The root of a dinosaur figure's tail has a soft foam shell that needs a ring inside to keep its shape. Where the ring sits, the shell's hollow has 24 flat sides, with flats at top, bottom and both flanks: 325 mm high and 319 mm wide from flat to flat. The foam is glued to the ring. Two 12 mm tubes from the tail's beam are welded to its flanks, 39 mm below its centre, and four flat bars to another ring are welded inside it, 30° and 120° from the top on each side. It carries only the shell's weight and pushes in handling. Make 40 a year, for outdoor use.

With so little load, the ring needs to be light, weldable and true to the foam. One length of 6 mm round rod in mild steel S235 does that, and bends easily. Bare, it would rust outdoors, so it gets a coat of primer after welding, before the foam is glued on.

I give it the hollow's 24 sides instead of a smooth curve. Each side is about 42 mm long and lies along a flat of the foam, so the glue has a line to hold on, not scattered points. It also gives the flat bars a straight piece of rod to be welded to. Over its outside the hoop measures 325 × 319 mm, the same as the hollow.

Every corner is a bend of about 15° at 30 mm radius, so one bending tool makes them all. The rod is about 1 m long before bending.

The ends meet in the middle of the bottom flat with a gap of 0.4 mm for a butt weld. There the joint lies on a straight, away from the bends and the other welds.

The model, in FreeCAD:

```python
"""Tail hoop."""

import math
import FreeCAD as App
import Part
from FreeCAD import Vector


def row_at(rows, place):
    """The section at a place between two rows, counted from the first."""
    k = min(int(place), len(rows) - 2)
    return tuple(a + (b - a) * (place - k) for a, b in zip(rows[k], rows[k + 1]))


SKIN_WALL = 18
TAIL_ROWS = [
    (-91, 218, -91, -218, 218, 2, 0), (-53, 230, -53, -230, 230, 2, 0), (0, 236, 0, -236, 236, 2, 0),
    (90, 218, 96, -216, 215, 2, 0), (176, 212, 212, -191, 197, 2, 0), (200, 208, 240, -180, 190, 2, 4), (295, 206, 385, -108, 162, 2, 0),
    (381, 230, 519, -30, 147, 2, 0)]
WELD_PLAY = 0.2
HOOP_D = 6
HOOP_FLATS = 24


def on_section(row, angle, inset=0):
    """The point of a row at an angle from its upper edge, inset from the surface."""
    a, b, full = Vector(row[0], 0, row[1]), Vector(row[2], 0, row[3]), row[5]
    c, s = math.cos(math.radians(angle)), math.sin(math.radians(angle))
    r = (abs(c) ** full + abs(s) ** full) ** (-1 / full)
    return Vector((row[4] - inset) * s * r, ((a - b).Length / 2 - inset) * c * r, 0)


def ring(row, inset):
    return [on_section(row, (k + 0.5) * 360 / HOOP_FLATS, inset) for k in range(HOOP_FLATS)]


def corners(points, r):
    """For each bend of a path: where it starts, its middle and where it ends."""
    out = []
    for a, b, c in zip(points, points[1:], points[2:]):
        u, v = (b - a).normalize(), (c - b).normalize()
        half = u.getAngle(v) / 2
        middle = b + (v - u).normalize() * (r * (1 / math.cos(half) - 1))
        out.append((b - u * (r * math.tan(half)), middle, b + v * (r * math.tan(half))))
    return out


def swept(points, radius, d):
    edges, start = [], points[0]
    for bend in corners(points, radius):
        edges.append(Part.LineSegment(start, bend[0]).toShape())
        edges.append(Part.Arc(*bend).toShape())
        start = bend[2]
    edges.append(Part.LineSegment(start, points[-1]).toShape())
    profile = Part.Wire([Part.Circle(points[0], points[1] - points[0], d / 2).toShape()])
    return Part.Wire(edges).makePipeShell([profile], True, False)


def hoop(rows, place):
    """One length of rod all round the inside of the foam; its ends meet at the bottom."""
    points = ring(row_at(rows, place), SKIN_WALL + HOOP_D / 2)
    points = points[HOOP_FLATS // 2:] + points[:HOOP_FLATS // 2]
    return [Vector(-WELD_PLAY, points[0].y, 0), *points, Vector(WELD_PLAY, points[0].y, 0)]


result = swept(hoop(TAIL_ROWS, 5.4), 30, HOOP_D)
Part.show(result)
```
